A small scrap grapple hangs from a link with two crossed pins. This part is one of the link's two long walls. Heights are from the lower pin's axis.

- The lower pin is a 4 mm shoulder screw. It passes through both walls and an 8.6 mm lug between them; the walls' inner faces are 9 mm apart.
- Two end plates, 9 mm wide and 30 mm apart over their outer faces, carry the upper pin at 21.5 mm. They join the walls from 6.7 mm upward.
- A 1.5 mm cross web has its underside at 6.7 mm and a tab 5.5 mm wide at each wall.
- The link swings 82° each way, until an end plate comes to rest on a flat top at -14 mm. Below the pin it must clear a round shoulder, 13.5 mm across, whose top is at -7.7 mm.
- The two walls share 12 N, plus knocks. Damp and grit.
- 400 a year.

Six newtons per wall is almost nothing, so clearance and weld length set the shape. I laser-cut it from 1.5 mm stainless 304: a bar 30 mm long with an ear below it for the pin.

The ear has a radius of 3.7 mm, which leaves 1.7 mm round the hole and 4 mm above the shoulder when upright. The bar starts at 6.7 mm. Swung to 82°, its lower corner comes to 13.9 mm below the pin, just above the flat top, and its underside passes outside the round shoulder. R6 blends join ear and bar without a sharp corner.

The bar is 8.1 mm deep and gives the end plates that length of weld. A slot 5.7 by 1.7 mm locates the web's tab. The pin hole is reamed in line with its partner after welding, and a 0.3 mm countersink leads the screw in.

The part in build123d (millimetres):

```python
"""Link side."""

from math import sqrt
from build123d import *

PLAY = 0.2  # of a tab in its slot, and beside a hinged piece
EDGE = 0.3  # lead-in chamfers
HANGER_PIN = 4
LINK_T = 1.5
LINK_L = 30
LINK_LOW = 6.7
LINK_HIGH = 14.8
LINK_EAR_R = 3.7
LINK_BLEND_R = 6
LINK_WEB_TAB = 5.5
LINK_SLIT_W = 0.7
LINK_SLIT_L = 1.5


def mouths(piece, size, along=Axis.Z):
    """The edges of a piece's bores of one size, in order along an axis."""
    return piece.edges().filter_by(GeomType.CIRCLE).filter_by(lambda edge: abs(2 * edge.radius - size) < 1e-6).sort_by(along)


def link_side_outline():
    """About the hanger pin."""
    rise = LINK_LOW - LINK_BLEND_R
    centre = Vector(sqrt((LINK_EAR_R + LINK_BLEND_R) ** 2 - rise**2), rise)
    blend, half = centre.normalized() * LINK_EAR_R, LINK_L / 2
    with BuildSketch() as side:
        with BuildLine():
            Polyline((centre.X, LINK_LOW), (half, LINK_LOW), (half, LINK_HIGH), (-half, LINK_HIGH), (-half, LINK_LOW), (-centre.X, LINK_LOW))
            RadiusArc((-centre.X, LINK_LOW), (-blend.X, blend.Y), LINK_BLEND_R)
            ThreePointArc((-blend.X, blend.Y), (0, -LINK_EAR_R), blend)
            RadiusArc(blend, (centre.X, LINK_LOW), LINK_BLEND_R)
        make_face()
        with Locations((0, LINK_LOW + LINK_T / 2)):
            Rectangle(LINK_WEB_TAB + PLAY, LINK_T + PLAY, mode=Mode.SUBTRACT)
        with Locations((0, LINK_HIGH)):
            Rectangle(LINK_SLIT_W, LINK_SLIT_L, align=(Align.CENTER, Align.MAX), mode=Mode.SUBTRACT)
    return side.sketch


with BuildPart() as side:
    extrude(link_side_outline(), LINK_T, dir=(0, 0, 1))
    Hole(HANGER_PIN / 2)
    chamfer(mouths(side, HANGER_PIN)[-1], EDGE)

result = side.part
```
